An upright frame plate, 20 mm thick, slides sideways on a rail and must not tip. This part joins it to two rail carriages, centred 50 mm inward and 38 mm outward of the frame's middle plane. Each carriage is 84 mm along the rail and 48 across, with four M6 threads on a 35 mm square. The frame stands on the part, and a steel brace, 15 thick and reaching 80 mm inward, is welded on top of it. A locking pin passes down through a welded steel sleeve of 21.7 mm, which lies 50 inward and 40 forward of the carriages' line, on the left and the right frame alike. The frame brings 7 kN of weight and a side load of 1.5 kN, 950 mm above the carriages. Four a year, used outdoors.

The side load becomes a couple on the two carriages: 1.5 × 950 / 88 = 16 kN, to which the weight adds 4 on the outer one. That carriage's centre is 28 mm beyond the frame's face, so the shoe bends with 20 kN × 28 mm.

A plate 20 thick and 126 wide has 8,400 mm³ there, and sees 67 MPa. I use S355, as brace and sleeve are steel and are welded to it.

Lengthwise it covers both carriages exactly, 172 mm. The sleeve sits 40 mm off the line, where it clears the carriage by 5 mm. I cut a 22 mm hole for it on both sides of that line, since left and right frames need opposite ones; one piece then serves both.

Eight M6 screws are sunk by 7 mm, which leaves 13 mm under their heads. The outline is laser cut and the holes are made on the mill. It is painted after welding.

Welding the brace bends the plate a little, and carriages screwed to a bent plate bind on their rail. So after welding, the seats of both carriages are milled flat in one set-up, as one strip 50 mm wide that stays 4 mm clear of the sleeve's hole. I start from 22 mm plate and mill the strip 2 mm deep. A 20 mm plate would lose 0.5 mm to the cut, and hold the frame that much lower than its rear shoe does. This way 20 mm of plate stay over the carriages, with the 67 MPa above, and 13 mm under the screws' heads. The seats are masked from the paint, and greased against rust.

CAD program (CadQuery, mm):

```python
"""Front shoe. Spans two carriages, which take the frame's side load as a couple. It has a hole for the pin's sleeve on each side of the carriages' line, to serve left and right. y points outward from the frame's middle plane."""

import cadquery as cq


def corners(x):
    return [(x, x), (-x, x), (-x, -x), (x, -x)]


CLEARANCE = {3: 3.4, 4: 4.5, 5: 5.5, 6: 6.6, 8: 9, 10: 11, 12: 13.5, 16: 17.5, 20: 22}
COUNTERBORE = {4: 8, 5: 10, 6: 11, 8: 15, 10: 18, 12: 20}
WIDE_RAIL = dict(width=23, height=22, top=40, gap=5.5, across=48, along=84, holes=35, length=1200, pitch=60, screw=6, sunk=9)  # size 25
SHOE_FLOOR = 20  # from the carriages up to the frame
SHOE_PLATE_T, CARRIAGE_SEAT_W = 22, 50  # the plate before its cut, and the strip that is milled for both carriages after welding; it stays free of paint
SHOE_SEAT = 13
CARRIAGES_Y, FRONT_SHOE_L = ((0,), (-50, 38)), 126  # the carriages' centres, outward from the frame's middle plane: this part spans the second group; and its width across the rail
PIN_BOSS_D = 22
WIDTH_PIN_AT = (40, -50)


def around(centre, offsets):
    return [(centre[0] + x, centre[1] + y) for x, y in offsets]


def shoe_screws(carriages):
    return [hole for y in carriages for hole in around((0, y), corners(WIDE_RAIL["holes"] / 2))]


inner, outer = (y + side * WIDE_RAIL["along"] / 2 for y, side in zip(CARRIAGES_Y[1], (-1, 1)))
x, y = WIDTH_PIN_AT

# the carriages' seats, at z = 0
seats = cq.Workplane("XY", origin=(0, 0, -SHOE_PLATE_T)).box(
    CARRIAGE_SEAT_W, 2 * (outer - inner), SHOE_PLATE_T, centered=(True, True, False)
)

shoe = (
    cq.Workplane("XY", origin=(0, 0, SHOE_FLOOR - SHOE_PLATE_T))
    .center(0, (inner + outer) / 2)
    .rect(FRONT_SHOE_L, outer - inner)
    .extrude(SHOE_PLATE_T)
    .edges("|Z")
    .fillet(6)
    .faces(">Z")
    .workplane(origin=(0, 0, 0))
    .pushPoints([(x, y), (-x, y)])
    .hole(PIN_BOSS_D)
    .cut(seats)
    .faces(">Z")
    .workplane(origin=(0, 0, 0))
    .pushPoints(shoe_screws(CARRIAGES_Y[1]))
    .cboreHole(CLEARANCE[6], COUNTERBORE[6], SHOE_FLOOR - SHOE_SEAT)
)

result = shoe
```
